- One decimal place of a small mechanical counter: shows 0 to 9 to the front, and passes a carry to the next place once a turn.
- Datum: wheel axis, z = 0 at the wheel's underside. Wheels repeat every 5.3. Four of them share 21.3 of height.
- Shaft through it: 1.9 across, turning independently.
- Carry pinions on a parallel axis 5.6 away, 126° anticlockwise from the front, seen from above: 8 teeth, module 0.4, shift +0.3, tip radius 2.05.
- The pinion from the place below has teeth up to z 0.75 and drives this wheel: a quarter turn per carry must give one digit. Its hub, 1.12 in radius, goes on up to z 2.25.
- The pinion to the place above starts at z 3.75 with four long teeth; its four short ones start at z 4.47. It must stay locked between carries.
- Housing in front: a channel 6.2 wide, its floor 5.05 from the axis and its edges 4.46. Spindle behind: 4.65 from the axis.
- 120,000 a year. Steam at 121 °C, no oil.

A quarter turn of an 8-tooth pinion is two teeth. One digit is 36°, so the input gear has 20 teeth. It is 0.9 mm high, at the bottom of the wheel.

Above it is a smooth drum of 4.35 mm radius for the numerals. It clears the edges of the housing's channel by 0.1 mm, the lower pinion's hub by 0.13 mm and the spindle by 0.3 mm. They are pad-printed in white on the dark drum, upright, 2.2 mm high and 36° apart. 0 is at the front (-Y), 108° clockwise from the middle of the carry notch, which sets the wheel in the printing jig. 1 to 9 follow anticlockwise, seen from above, so that the carry falls between 9 and 0; clockwise, it would fall between 0 and 1. The ink is at most 0.01 mm thick, about a tenth of the smallest gap, so nothing rubs it. Next comes a 0.6 mm locking disc of 4.25 mm radius. Two long pinion teeth lie on its rim, so the next place can't move. An 18° notch and two carry teeth, up to z 5.15, let the pinion through a quarter turn once per revolution. The disc ends at z 4.3, under the short teeth.

A hub 5.25 mm high spaces the wheels. Four hubs make 21.0 mm in 21.3. I hold the height to ±0.04 mm, so that four wheels use up at most 0.16 mm of that play.

PPS-GF40 is stable in size through steam and moulds accurately. The wheel is injection moulded, parted at the top of the drum, with the pin gate on the sunk face beside the hub, out of the pinion's reach. Ink holds badly on untreated PPS, so the drum is plasma-treated before it is printed, and the ink is a two-component epoxy, baked to stand the steam. The first prints get a tape test after steaming.

CAD program (CadQuery, mm):

```python
"""Digit wheel."""

import math
import cadquery as cq

CLOSE = 0.1
MODULE = 0.4
WHEEL_GEAR = (20, -0.3, 4.3, 3.35)
PINION_ANGLE = 36
ARBOR_D = 1.9
DRUM_R = 4.35
DISC_R = 4.25
HUB_R = 1.8
GEAR_H, DRUM_TOP, DISC_TOP, CARRY_TOP, WHEEL_H = 0.9, 3.7, 4.3, 5.15, 5.25


def polar(r, angle):
    return r * math.cos(math.radians(angle)), r * math.sin(math.radians(angle))


def half_section(*points):
    """A closed outline in XZ through (radius, height) points, to revolve."""
    return cq.Workplane("XZ").polyline(points).close()


def teeth(count, shift, tip, root, z=0, first=0):
    """A gear's section, with a tooth at the angle first; the flanks are arcs through the involute."""
    pitch = MODULE * count / 2
    base = pitch * math.cos(math.radians(20))
    middle = (2 * base + tip) / 3
    involute = lambda r: math.degrees(math.sqrt((r / base) ** 2 - 1) - math.acos(base / r))
    half = lambda r: (82 + 42 * shift) / count + involute(pitch) - involute(r)
    gear = cq.Workplane("XY", origin=(0, 0, z)).moveTo(*polar(root, first - half(base)))
    for k in range(count):
        angle = first + 360 * k / count
        gear = (
            gear.lineTo(*polar(base, angle - half(base)))
            .threePointArc(polar(middle, angle - half(middle)), polar(tip, angle - half(tip)))
            .lineTo(*polar(tip, angle + half(tip)))
            .threePointArc(polar(middle, angle + half(middle)), polar(base, angle + half(base)))
            .lineTo(*polar(root, angle + half(base)))
            .threePointArc(polar(root, angle + 180 / count), polar(root, angle + 360 / count - half(base)))
        )
    return gear.close()


def number_drum(carries):
    """A drum, turned so that 0 is at the front (-Y), under a locking disc with a notch and two teeth for each carry. Numerals are printed, 1 to 9 anticlockwise from 0, seen from above."""
    count, shift, _, root = WHEEL_GEAR
    drum = half_section((0, 0), (HUB_R, 0), (HUB_R, GEAR_H), (DRUM_R, GEAR_H), (DRUM_R, DRUM_TOP), (DISC_R, DRUM_TOP), (DISC_R, DISC_TOP), (HUB_R, DISC_TOP),
                        (HUB_R, WHEEL_H), (0, WHEEL_H)).revolve(360, (0, 0, 0), (0, 1, 0))
    for k in range(carries):
        first = PINION_ANGLE - 1.5 * 360 / count + 360 * k / carries
        notch = (
            half_section((root, DRUM_TOP), (5, DRUM_TOP), (5, DISC_TOP), (root, DISC_TOP))
            .revolve(360 / count, (0, 0, 0), (0, 1, 0))
            .rotate((0, 0, 0), (0, 0, 1), first)
        )
        sector = (
            cq.Workplane("XY", origin=(0, 0, DRUM_TOP))
            .polyline([(0, 0), polar(6, first - 5), polar(6, first + 360 / count + 5)])
            .close()
            .extrude(CARRY_TOP - DRUM_TOP)
        )
        carry = teeth(count, shift, DISC_R - 0.01, root, DRUM_TOP, first).extrude(CARRY_TOP - DRUM_TOP).intersect(sector)
        drum = drum.cut(notch).union(carry)
    return drum


gear = teeth(*WHEEL_GEAR, 0, PINION_ANGLE + 180 / WHEEL_GEAR[0]).extrude(GEAR_H)
bore = cq.Workplane("XY").circle((ARBOR_D + CLOSE) / 2).extrude(WHEEL_H)

result = number_drum(1).union(gear).cut(bore)
```
